Each side of a robot's forearm has a long cast cover over a belt drive, and dust and splashes must stay out of the joint between them (IP54). The cover's rim is 5 mm wide and follows two ends of 106 mm radius, 582 mm apart, joined by hollow arcs that narrow it to 190 mm; measured from the front end's centre, its M5 screws stand 676 mm back on the centre line, 260 mm back at 82 mm to either side, and 115 mm back at 85 mm to either side, each in a 22 mm boss. A washer 10 mm across and 1 mm thick at every screw sets the gap, both cast faces are milled flat, the covers come off for belt service, and with two to an arm we use 600 seals a year.

A 1 mm gap that is set by washers suits a soft sheet, so the seal is closed-cell foam 1.5 mm thick, squeezed by a third. The screws can then be pulled tight without crushing it.

The band is 6 mm wide round the ends and 5.2 mm at the waist, which covers the 5 mm rim with a little over on the inside. At the screws it widens into 22 mm lobes that match the bosses, with 10 mm holes that hold the washers in place while the cover goes on.

It is cut in one stroke on a steel-rule die. The screws lie evenly about the centre line, so the same gasket, turned over, fits both sides and one die serves all 600.

CAD program (build123d, mm):

```python
"""Cover gasket. It lies on z = 0; the front end's centre is at x = 1200, y = 0, and back is toward -x."""

import math
from build123d import *

WRIST_X = 1200  # the front end's centre


def top(z, x=0, y=0):
    return Plane((x, y, z), (1, 0, 0), (0, 0, 1))


def waisted(plane, r0, r1, length, waist):
    """Two circles, at the origin and at x = length, joined by hollow arcs that come within waist of the x axis."""
    def reach(rho, r):
        return math.sqrt((rho + r) ** 2 - (rho + waist) ** 2)

    low, high = 1, 1e6
    for _ in range(70):
        rho = (low + high) / 2
        low, high = (rho, high) if reach(rho, r0) + reach(rho, r1) < length else (low, rho)
    x, y = reach(rho, r0), rho + waist
    a, b = (x * r0 / (rho + r0), y * r0 / (rho + r0)), (length + (x - length) * r1 / (rho + r1), y * r1 / (rho + r1))
    with BuildSketch(plane) as s:
        with BuildLine():
            ThreePointArc(a, (-r0, 0), (a[0], -a[1]))
            ThreePointArc((a[0], -a[1]), (x, -waist), (b[0], -b[1]))
            ThreePointArc((b[0], -b[1]), (length + r1, 0), b)
            ThreePointArc(b, (x, waist), a)
        make_face()
    return s.sketch


COVER_X = 618
COVER_R = 106
COVER_WAIST = 95
COVER_POINTS = [(524, 0), (940, -82), (940, 82), (1085, -85), (1085, 85)]
COVER_WALL = 5
COVER_BOSS_D = 22


def cover_level(z, inset, back):
    return waisted(top(z, COVER_X - back), COVER_R - inset, COVER_R - inset, WRIST_X - COVER_X + back, COVER_WAIST - inset * 0.87)


FOAM_T = 1.5
LIMITER_D = 10

with BuildPart() as gasket:
    with BuildSketch():
        add(cover_level(0, COVER_WALL + 1, 0))
        with Locations(*COVER_POINTS):
            Circle(COVER_BOSS_D / 2, mode=Mode.SUBTRACT)
    opening = extrude(amount=FOAM_T, mode=Mode.PRIVATE)
    extrude(cover_level(0, 0, 0), FOAM_T)
    add(opening, mode=Mode.SUBTRACT)
    with Locations(*[(x, y, 0) for x, y in COVER_POINTS]):
        Cylinder(LIMITER_D / 2, 4 * FOAM_T, mode=Mode.SUBTRACT)

result = gasket.part
```
